We need the inner skin of a heat shield for a silicon crystal puller. It covers the shield's felt filling, so that no fibres fall into the melt and the furnace gas does not wash over the felt.

Take the flat ledge on which it stands as zero. The ledge reaches from 370 to 474 mm diameter. Going up, the felt round it has these bores: 490 mm from 24 to 88 mm, 530 to 158 mm, 620 to 298 mm, 690 to 408 mm and 750 to 498 mm, where it ends.

Inside hangs a water-cooled cone, 409 mm across at 88 mm height and 771 mm at 628 mm. A ring 880 mm across sits on it from there upward. Cone and liner must not touch, and gas must be able to pass between them.

The liner carries only itself. It sees argon with silicon monoxide at up to 1,600 °C, and is lifted out for cleaning after each run of about 400 hours. Quantity: 200 a year.

The liner fills the space between a stepped felt and a cooled cone, so it is a plain cone itself. It widens from 400 mm inside at the foot to 800 mm at the top, 613 mm higher. That slope of 18° nearly matches the cooled cone's and leaves 19 to 23 mm for the gas all the way up.

On the outside it comes within 1 mm of the felt's 690 mm step. The felt therefore centres it, and it needs no spigot or screws: it stands on its ledge and lifts straight out.

The top ends 15 mm below the cooled ring and 115 mm above the felt, which is thus covered over its full height.

Graphite stands the temperature, and a silicon carbide coating, still to be specified, resists the silicon monoxide. The part is turned from an isostatic ring. The wall measures 11 mm across, or 10.5 mm square to its surface. A thicker one would have to take its room from the gas gap or the felt.

CAD program (build123d, mm):

```python
"""Shield liner. Its foot, which stands on the ledge, lies at z = -578."""

from build123d import *

def outline(*corners):
    """A polygon; a third number rounds that corner."""
    points = [c[:2] for c in corners]
    clockwise = sum(p[0] * q[1] - q[0] * p[1] for p, q in zip(points, points[1:] + points[:1])) < 0
    with BuildSketch(mode=Mode.PRIVATE) as sketch:
        Polygon(*(points[::-1] if clockwise else points), align=None)
        for u, v, radius in (c for c in corners if len(c) == 3):
            fillet(sketch.vertices().sort_by_distance((u, v, 0))[0], radius)
    return sketch.sketch


def turned(*profile, mode=Mode.ADD):
    """Revolves a profile of (r, z) about z."""
    revolve(Plane.XZ * outline(*profile), Axis.Z, mode=mode)


with BuildPart() as part:
    turned((200, -578), (211, -578), (411, 35), (400, 35))

result = part.part
```
